An underwater vehicle's electronics hull, a tube of 110 mm diameter, rests in two of these supports, which also join the port and starboard decks into a beam 312 mm long between side plates. Measured from the tube's axis, the 12 mm decks have their undersides 20 mm below it and begin 58.5 mm out; M5 screws come down through them at 67 mm (these also hold the strap over the tube) and at 84 mm either side. Cables of 6.3 mm run past underneath, centred 42.3 mm out and 49.5 mm down, and 37.5 mm out and 54 mm down, on both sides. On the centre line a battery strap lies 64 mm below the axis. The loaded hull is 2.8 kg and sees 5 g, about 70 N per support, in sea water. We need 80 a year.

Seen as a beam on the side plates, the support carries 35 N x 156 mm = 5.5 N m under the tube. Only 9 mm lies between the tube and the battery strap, so the keel is 7 mm deep and 12 mm wide: 5,460 / (12 x 7² / 6) = 56 MPa. That is beyond HDPE and easy for 6061-T6, which is anodised against the sea.

The outline is a flat profile milled from plate. Its flanks slope up from the keel and leave about 6.5 mm of wall where the cables pass, so these lie close under the hull without touching.

Flat ears reach 92 mm out under the decks. They are 14 mm deep and tapped M5 right through at all four screw positions, so no nuts are needed below. The bore is the tube's own 110 mm, and the ears' tops are the only other faces that locate anything.

The part in CadQuery (millimetres):

```python
"""Hull cradle."""

import cadquery as cq

SIDES = (1, -1)  # port, starboard
DECK_T = 12
DECK_TOP = 176
HULL_Z = 184
HULL_D = 110
STRAP_HOLE = 12
CRADLE_BOLT_X = 84
CRADLE_T = 12
CRADLE_EAR = 14


def mirrored(half):
    """A whole outline from its +x half."""
    return [*half, *[(-c[0], *c[1:]) for c in reversed(half)]]


def outline(corners, thickness):
    """A plate, centred on XY, through corners (x, y) or (x, y, radius)."""
    plate = cq.Workplane("XY").polyline([c[:2] for c in corners]).close().extrude(thickness / 2, both=True)
    for x, y, radius in (c for c in corners if len(c) == 3):
        plate = plate.edges("|Z").edges(cq.selectors.NearestToPointSelector((x, y, 0))).fillet(radius)
    return plate


CRADLE_TOP = DECK_TOP - DECK_T - HULL_Z
CRADLE_HOLES_X = [s * x for x in (HULL_D / 2 + STRAP_HOLE, CRADLE_BOLT_X) for s in SIDES]

end, under, keel = CRADLE_BOLT_X + 8, CRADLE_TOP - CRADLE_EAR, -HULL_D / 2 - 7
cradle = outline(mirrored([(24, keel, 40), (53.5, under, 8), (end, under, 3), (end, CRADLE_TOP)]), CRADLE_T)
cradle = cradle.faces(">Z").workplane(origin=(0, 0, 0)).hole(HULL_D)
bores = (
    cq.Workplane("XZ", origin=(0, CRADLE_TOP, 0))
    .pushPoints([(x, 0) for x in CRADLE_HOLES_X])
    .circle(5 / 2)
    .extrude(CRADLE_EAR)
)

result = cradle.cut(bores)
```
